- Stands between a ball nut and the plate of a lifting table, and pushes the table up.
- Datum: the nut's flange face. The plate's underside is 70 mm above it.
- Nut flange: 40 mm across, with four 4.5 mm holes on a 32 mm circle at 30, 150, 210 and 330°. The plate has four countersunk M4 holes in the same pattern.
- The plate also has a 20 mm bore, 8 deep, to centre the tube.
- A 12 mm screw turns inside it, through the whole length when the table is down.
- The tube rises through a fixed 42 mm hole.
- Peak push: 620 N. Guide rods beside it take all side load.
- 120 a year, indoors.

Length and end patterns are given, so what remains is a body that keeps both ends square and in line. I turn it from 6061-T6 bar, then tap the holes in a jig and anodise it.

The outside is 40 mm, to back the nut's flange, and passes the fixed hole with 1 mm all round. A 15 mm bore leaves 1.5 mm round the turning screw.

Strength is no issue: about 1,030 mm² remain beside the threaded holes, so 620 N gives 0.6 MPa. The thick wall is there for the threads, M4 and 13 deep at either end.

A spigot of 19.95 mm, 3 high with a chamfer, centres the tube in the plate. The screws then only clamp, and don't have to locate.

The part in FreeCAD (millimetres):

```python
"""Push tube."""

from math import cos, radians, sin
import FreeCAD as App
import Part
from FreeCAD import Vector

NUT_FLANGE_D = 40
NUT_PCD = 32
LIFT_PLATE_Z = 267
TUBE_Z, TUBE_BORE, TUBE_PILOT, TUBE_PILOT_H = 197, 15, 20, 3
LEAD_IN = 0.5
UP = Vector(0, 0, 1)
DOWN = Vector(0, 0, -1)


def on_top(z, points):
    return [(Vector(x, y, z), UP) for x, y in points]


def on_bottom(z, points):
    return [(Vector(x, y, z), DOWN) for x, y in points]


def ring(pcd, angles=(45, 135, 225, 315)):
    return [(pcd / 2 * cos(radians(a)), pcd / 2 * sin(radians(a))) for a in angles]


NUT_HOLES = ring(NUT_PCD, (30, 150, 210, 330))


def holes(places, d, depth):
    """Holes into the faces that the places stand on; a tapped hole has its thread's diameter."""
    return [Part.makeCylinder(d / 2, depth, point, -way) for point, way in places]


def rod(d, start, end):
    return Part.makeCylinder(d / 2, abs(end - start), Vector(0, 0, min(start, end)))


TUBE_L = LIFT_PLATE_Z - TUBE_Z

tube = rod(NUT_FLANGE_D, 0, TUBE_L)
tube = tube.fuse(rod(TUBE_PILOT - 0.05, TUBE_L, TUBE_L + TUBE_PILOT_H)).removeSplitter()
top_edges = [e for e in tube.Edges if e.CenterOfMass.z > TUBE_L + TUBE_PILOT_H - 0.01]
tube = tube.makeChamfer(LEAD_IN, top_edges)
tube = tube.cut(rod(TUBE_BORE, 0, TUBE_L + TUBE_PILOT_H))
tube = tube.cut(holes(on_bottom(0, NUT_HOLES) + on_top(TUBE_L, NUT_HOLES), 4, 13))

result = tube
Part.show(result)
```
